Design the slide that drives the cutting tools of a strapping press. Origin: press axis at the sole, z up, in mm, with the slide at the top of its 5.6 mm stroke.

It runs in a 56 × 28 channel and must stay closely guided, because punch and die have 0.12 clearance. Two lever noses, radius 8.3 and 27.4 wide, press on its top at z 43.5, moving between x ±27.8 and ±26. Each reaches 32.5 kN.

From below it takes a die, 32 × 25 with rounded corners, seated at z 23.5 on M3 screws at (±10.5, 8); and a cutter 5.8 thick from x 18.5, topping out at z 26, with its M3 screw at (21.4, 9). A spring cap stands on top at (0, −3) and is drawn down by an M4 screw from below. An ejector 6 thick, its post at y 8.5 to 13.7, hangs by a hook at z 38 that reaches in to y 5, and must slide freely. Greased; 1,200 a year.

The noses decide the material. A line contact of 32.5 kN on a radius of 8.3 over 27.4 mm gives about 2,300 MPa, which only a hardened surface stands. I mill the carrier from 16MnCr5, case-harden it and grind the top and the four guiding sides. The three M3 threads are covered with stop-off paste before carburising, since threads this fine would harden right through and chip.

It is a plain block, 55.94 × 27.94 × 22 mm, so it has 0.06 mm of total play each way in the channel. Its full width matters: the noses start only 0.2 mm inside its edges.

The die sits in a pocket 2 mm deep that takes side forces off its M3 screws. The cutter has a slot 5.84 mm wide, open at both ends, so it can slide out. A 6.5 mm slot guides the ejector's post, and a wider cut above z 38 leaves the ledge for its hook. The cap's screw head is sunk to z 29, above the die's seat, so the die covers it.

The part in CadQuery (millimetres):

```python
"""Die carrier."""

from math import cos, radians, sin
import cadquery as cq

ROOM = 14
GUIDE_X = 28
PIVOT_Z = 51
NOSE = (7.5, 0)
NOSE_R = 8.3
OPEN = -6
CARRIER_FOOT, DIE_L, DIE_W, DIE_R, DIE_SEAT = 21.5, 32, 25, 3.5, 23.5
TOOL_PLAY = 0.04
TOOL_SCREWS = [(-10.5, 8), (10.5, 8)]
CUTTER_X = 18.5
CUTTER_T = 5.8
CUTTER_TOP = 26
CUTTER_SCREW = (CUTTER_X + CUTTER_T / 2, 9)  # reached from below; the cutter then slides out along its slot
EJECTOR_T = 6
EJECTOR_PLAY = 0.25
HOOK_Y = 5
POST_Y = (8.5, 13.7)
HOOK_Z = 38
CAP_Y = -3
CAP_SCREW_Z = 29


def turned(point, angle):
    c, s = cos(radians(angle)), sin(radians(angle))
    return point[0] * c - point[1] * s, point[0] * s + point[1] * c


CARRIER_TOP = PIVOT_Z + turned(NOSE, -OPEN)[1] - NOSE_R
PITCHES = {3: 0.5}


def tapped(at, size, length):
    """The tool for a tapped hole that goes up from the given point."""
    pitch = PITCHES[size]
    mouth, r, depth = size / 2, (size - pitch) / 2, length + 2 * pitch
    return (
        cq.Workplane("XZ")
        .polyline([(0, -2), (mouth, -2), (mouth, length), (r, length), (r, depth), (0, depth + 0.6 * r)])
        .close()
        .revolve(360, (0, 0, 0), (0, 1, 0))
        .translate(at)
    )


def ejector_way(y):
    """The room for the ejector's hook above its ledge, from just short of y to the far side."""
    return (
        cq.Workplane("XY", origin=(0, y - EJECTOR_PLAY, HOOK_Z))
        .box(EJECTOR_T + 4, DIE_W, CARRIER_TOP, centered=(True, False, False))
        .edges("|Z")
        .fillet(2)
    )


def die_seat():
    return (
        cq.Workplane("XY")
        .box(DIE_L, DIE_W, DIE_SEAT, centered=(True, True, False))
        .edges("|Z")
        .fillet(DIE_R)
    )


carrier = (
    cq.Workplane("XY", origin=(0, 0, CARRIER_FOOT))
    .box(2 * GUIDE_X - 0.06, 2 * ROOM - 0.06, CARRIER_TOP - CARRIER_FOOT, centered=(True, True, False))
    .cut(die_seat())
)
carrier = carrier.cut(
    cq.Workplane("XY", origin=(CUTTER_SCREW[0], 0, 0))
    .box(CUTTER_T + TOOL_PLAY, 4 * ROOM, CUTTER_TOP, centered=(True, True, False))
)
# the ejector's guide
carrier = carrier.cut(
    cq.Workplane("XY", origin=(0, POST_Y[0] - EJECTOR_PLAY, 0))
    .box(EJECTOR_T + 2 * EJECTOR_PLAY, ROOM, CARRIER_TOP + 1, centered=(True, False, False))
)
# the ledge that it hangs on
carrier = carrier.cut(ejector_way(HOOK_Y))

for x, y in TOOL_SCREWS:
    carrier = carrier.cut(tapped((x, y, DIE_SEAT), 3, 7))
carrier = carrier.cut(tapped((*CUTTER_SCREW, CUTTER_TOP), 3, 7))

cap_screw = cq.Workplane("XY", origin=(0, CAP_Y, DIE_SEAT - 2))
carrier = carrier.cut(cap_screw.circle(4.5 / 2).extrude(CARRIER_TOP - DIE_SEAT + 3))
carrier = carrier.cut(cap_screw.circle(7.5 / 2).extrude(CAP_SCREW_Z - DIE_SEAT + 2))

result = carrier
```
